A rail clip for a 450 g device needs the spring that holds it engaged. The spring lives in a pocket 28 mm wide and 4.2 mm deep, open at both ends. Measure down from the pocket's roof. The floor, 8 mm down, is open only by a 1.4 mm slot along the wall away from the device, through which the rail's 1 mm thick edge enters.

Two 2 mm pins cross the pocket 2.15 mm down, 11.5 mm to either side of its middle, and are there to keep the spring in. The rail's straight upper edge stands 6.5 mm down when the device is seated. To take the device off, a hand pushes it down until the edge is 1.65 mm nearer the roof; the hand force there must stay under 50 N.

When seated, the spring must lift the device with at least three times its weight, about 13 N. It should survive being pushed to its end without taking a set, in cabinets from -30 to 60 °C that may be damp. 4,000 a year.

Little height is available, so the whole width has to flex. I form the spring in one plane from flat stainless 301 wire, 0.6 x 3.8 mm; the 3.8 mm leaves 0.2 mm on each side in the pocket.

Two eyes, 4.3 mm across, stand on the roof around the pins. Their 3.1 mm bore is loose on a 2 mm pin, so the pins only retain and the roof takes the force. Between the eyes runs a shallow arch of 40 mm radius, 1.6 mm off the roof at its middle, which bends too and spares the arms.

From each eye an 11.2 mm arm slopes back toward the middle. The free tips reach 8 mm down, just to the pocket's floor and 1.5 mm past the rail's seated edge, and that is the preload.

I estimate 17 N seated and 33 N at release. After about 2.1 mm the rail stops on the eyes, at some 1,270 MPa in a wire of 1,900 MPa. These figures are still to be tested.

The part in OpenSCAD (millimetres):

```openscad
/* Clip spring. Drawn free and upside down: +y points down from the pins' axis, and the pocket's roof lies at y = -2.15.
It stands on its eyes, so that the arch flexes too. The arms' tips reach 1.5 into the rail's room and
press it into the lower hook with 17 N, four times the weight. The hook lets go 1.65 further on, at 33 N; after 2.1,
at 53 N, the rail stops on the eyes. These then bear 1270 MPa, their curvature included, of the wire's 1900. */

$fn = 96;

WIRE_T = 0.6;
WIRE_W = 3.8;
ARCH_R = 40;
ARCH_ANGLE = 16;
EYE_R = 1.85;
EYE_ANGLE = 176;
ARM = 11.2;
EYE_Z = (ARCH_R + EYE_R) * sin(ARCH_ANGLE);
ARCH_TOP = ARCH_R - EYE_Z / tan(ARCH_ANGLE);

ARCH_STEPS = $fn / 6;
EYE_STEPS = $fn / 2;

function arch(angle, d) =
    [0, ARCH_TOP - ARCH_R] + (ARCH_R + d) * [sin(angle), cos(angle)];

function eye(angle, d) =
    let (a = angle - ARCH_ANGLE - 90)
    [EYE_Z, 0] + (EYE_R - d) * [cos(a), sin(a)];

// The middle line of half the spring, from the top of its arch; the eye's centre lies on y = 0.
// d shifts it towards the inside of the eye. It starts one step early, so that the halves overlap.
function spring_path(d = 0) =
    let (a = EYE_ANGLE - ARCH_ANGLE)
    concat(
        [for (i = [-1 : ARCH_STEPS]) arch(ARCH_ANGLE * i / ARCH_STEPS, d)],
        [for (i = [1 : EYE_STEPS]) eye(EYE_ANGLE * i / EYE_STEPS, d)],
        [eye(EYE_ANGLE, d) + ARM * [cos(a), sin(a)]]
    );

module half_spring() {
    inner = spring_path(WIRE_T / 2);
    outer = spring_path(-WIRE_T / 2);
    polygon(concat(inner, [for (i = [len(outer) - 1 : -1 : 0]) outer[i]]));
}

module spring() {
    linear_extrude(height = WIRE_W, center = true)
        union() {
            half_spring();
            mirror([1, 0]) half_spring();
        }
}

spring();
```
